Ten magnets have to be carried on a servo motor's shaft, and their magnetic circuit has to be closed behind them. This part does both.
- Shaft: 9.97 diameter, with a collar of 12 that it stops against.
- Key in the shaft: 2 wide, 10 long, its top 5.8 from the axis.
- Magnets: ten, flat-backed, 5 wide, 15 long and 2.25 thick in the middle, bonded with 0.05 of glue. Poles alternate. The diameter over them must be 20.2.
- Torque: 0.59 N m at most, in both directions, up to 6000 rpm.
- The magnets put about 1 T into the part.
- 30,000 needed a year.

The size follows from the magnets: 10.1 − 2.25 − 0.05 leaves 7.8 mm from axis to flat, so the yoke is a ten-sided bar 15.6 mm across flats. Each flat is 5.07 mm wide and seats one 5 mm magnet.

It is pressed from iron powder and sintered. The section is the same along all 15 mm, so flats and keyway come straight from the die and only the 10 mm bore is reamed.

Half of each magnet's flux turns sideways to its neighbour: 2.5 mm of width at 1 T, through a 2.8 mm wall, gives about 0.9 T. The keyway thins the wall to 1.8 mm. It lies under the middle of a magnet, where the flux parts and little runs sideways.

The keyway is 2.1 mm wide and 0.2 mm clear above the key; glue fills the play. Chamfered bore ends lead the yoke onto the shaft.

The part in FreeCAD (millimetres):

```python
"""Rotor yoke."""

import math

import FreeCAD as App
import Part
from FreeCAD import Vector

LEAD_IN = 0.3
YOKE_BORE = 10
YOKE_AF = 15.6
YOKE_L = 15
ROTOR_KEY_W = 2
KEYWAY_DEPTH = 1
KEYWAY_PLAY, KEYWAY_R = 0.1, 0.2
POLES = 10


def yoke_keyway():
    width = ROTOR_KEY_W + KEYWAY_PLAY
    keyway = Part.makeBox(YOKE_BORE / 2 + KEYWAY_DEPTH, width, YOKE_L, Vector(0, -width / 2, 0))
    upright = [e for e in keyway.Edges if abs(e.CenterOfMass.z - YOKE_L / 2) < 1e-6]
    return keyway.makeFillet(KEYWAY_R, upright)


corner_r = YOKE_AF / 2 / math.cos(math.pi / POLES)
angles = [math.pi / POLES * (2 * i + 1) for i in range(POLES)]
corners = [Vector(corner_r * math.cos(a), corner_r * math.sin(a), 0) for a in angles]

yoke = Part.Face(Part.makePolygon(corners + corners[:1])).extrude(Vector(0, 0, YOKE_L))
yoke = yoke.cut(Part.makeCylinder(YOKE_BORE / 2, YOKE_L))
yoke = yoke.makeChamfer(LEAD_IN, [e for e in yoke.Edges if isinstance(e.Curve, Part.Circle)])
yoke = yoke.cut(yoke_keyway())

result = yoke
Part.show(result)
```
